- Carries a gearmotor and swings it, so that a spring can hold its pinion in a rack and a fitter can free it.
- Datum: the pinion's axis; y toward the rack.
- Gearmotor: 1.7 kg, 38.1 mm pilot, four M4 threads on a 47.14 mm square.
- Bracket beneath, flat. Three 8 mm shoulder screws, with 6 mm under their heads: pivot at (70, 0), travel guide at (-40, 0), hold-down at (70, -21).
- Release cam: 14 mm across, 1.2 mm throw, turning about (45, 0). It must not touch in normal running.
- Spring: 9.6 mm inside, 145 N, pushes toward the rack at x -62 and ends at y 10.
- The teeth engage by 3 mm, and must seat before any guide stops the plate.
- Tooth load: up to 350 N along the rack.
- 600 a year, in a dusty shop.

The plate has to slide under screw heads without rattling, so its thickness matters most. It is laser-cut from 8 mm S235, then milled and ground on both faces to 5.9 mm, which leaves 0.1 mm under the 6 mm shoulders. Hot-rolled 6 mm plate won't do: it can come 0.2 mm thin or more, with nothing left to grind. The pilot and the pivot hole are bored in one setting.

With the pivot 70 mm from the pinion and the spring 132 mm from the pivot, 145 N become 270 N at the teeth. A swing of 2.8° backs the pinion off by 3.4 mm, enough to clear 3 mm of engagement.

The guide slot is 14.6 mm long. It would let the plate go 1.2 mm further toward the rack, so the teeth seat first, and its other end sets the release position. The hold-down slot is only a little larger than its screw, since the plate hardly moves so near the pivot. A rounded window surrounds the cam with clearance.

A 7 mm tongue enters the spring and keeps it in line. The motor screws are countersunk from below, 0.2 mm under the sliding face.

CAD program (CadQuery, mm):

```python
"""Motor plate."""

import math
import cadquery as cq

SIDES = (-1, 1)
LEAD_IN = 0.5
GAP = 0.2
CLEAR = {2: 2.4, 3: 3.4, 4: 4.5, 5: 5.5, 6: 6.6, 8: 9}
SINK = 2.24
NEMA_HOLES = 47.14
NEMA_PILOT = 38.1
PIVOT_X = 70
GUIDE_PIN_X = -40
PIVOT_D = 8
SWING = 2.8
OVERTRAVEL = 1.2
KEEPER_Y, KEEPER_SLOT = -21, (10.6, 8.6)  # a shoulder screw beside the pivot takes the tipping of the teeth on a short radius
CAM_X = 45
CAM_D = 14
CAM_THROW = 1.2
CAM_GAP = 0.8
CAM_WINDOW = (18, 16.7)
MOTOR_PLATE_HALF, MOTOR_PLATE_END, MOTOR_PLATE_T, TONGUE = 31, -51, 5.9, 7  # ground, to swing under 6 mm shoulders
SPRING_X = -62
SPRING_Y = -28
SPRING_FITTED = 38


def near(body, points):
    """The upright edges that stand on the given points."""
    return body.edges("|Z").filter(
        lambda e: any(math.dist((e.Center().x, e.Center().y), p) < 0.01 for p in points)
    )


def motor_plate_blank():
    half, end, arm, play = MOTOR_PLATE_HALF, MOTOR_PLATE_END, SPRING_Y + SPRING_FITTED, 0.8
    stroke = (PIVOT_X - GUIDE_PIN_X) * math.sin(math.radians(SWING))
    rim = [(end, -14), (-half, -half), (PIVOT_X + 11, -half), (PIVOT_X + 11, 9), (half, half), (-half, half), (SPRING_X - 8, arm + 12)]
    tip = [(SPRING_X + s * TONGUE / 2, arm - TONGUE) for s in SIDES]
    plan = (
        cq.Workplane("XY")
        .polyline([*rim, (SPRING_X - 8, arm), (tip[0][0], arm), *tip, (tip[1][0], arm), (end, arm)])
        .close()
        .extrude(MOTOR_PLATE_T)
    )
    plan = near(plan, rim).fillet(5)
    plan = near(plan, tip).fillet(1.5)
    return (
        plan
        # the teeth seat before the slot ends; its other end frees the pinion
        .faces(">Z").workplane(origin=(GUIDE_PIN_X, (stroke - OVERTRAVEL) / 2, 0))
        .slot2D(stroke + OVERTRAVEL + PIVOT_D, PIVOT_D + play, 90 - SWING / 2)
        .cutThruAll()
        .faces(">Z").workplane(origin=(PIVOT_X + KEEPER_Y * math.sin(math.radians(SWING / 2)), KEEPER_Y, 0))
        .slot2D(*KEEPER_SLOT)
        .cutThruAll()
        .faces(">Z").workplane(origin=(CAM_X, CAM_THROW - CAM_D / 2 - CAM_GAP + CAM_WINDOW[1] / 2, 0))
        .placeSketch(cq.Sketch().rect(*CAM_WINDOW).vertices().fillet(5))
        .cutThruAll()
    )


pilot_d = NEMA_PILOT + 0.05

plate = (
    motor_plate_blank()
    .faces(">Z").workplane(origin=(0, 0, 0))
    .cskHole(pilot_d, pilot_d + 2 * LEAD_IN, 90)
    .faces(">Z").workplane(origin=(PIVOT_X, 0, 0))
    .cskHole(PIVOT_D, PIVOT_D + 0.6, 90)
    .faces("<Z").workplane(origin=(0, 0, 0))
    .rarray(NEMA_HOLES, NEMA_HOLES, 2, 2)
    .cskHole(CLEAR[4], SINK * 4 + 2 * GAP, 90)
)

result = plate
```
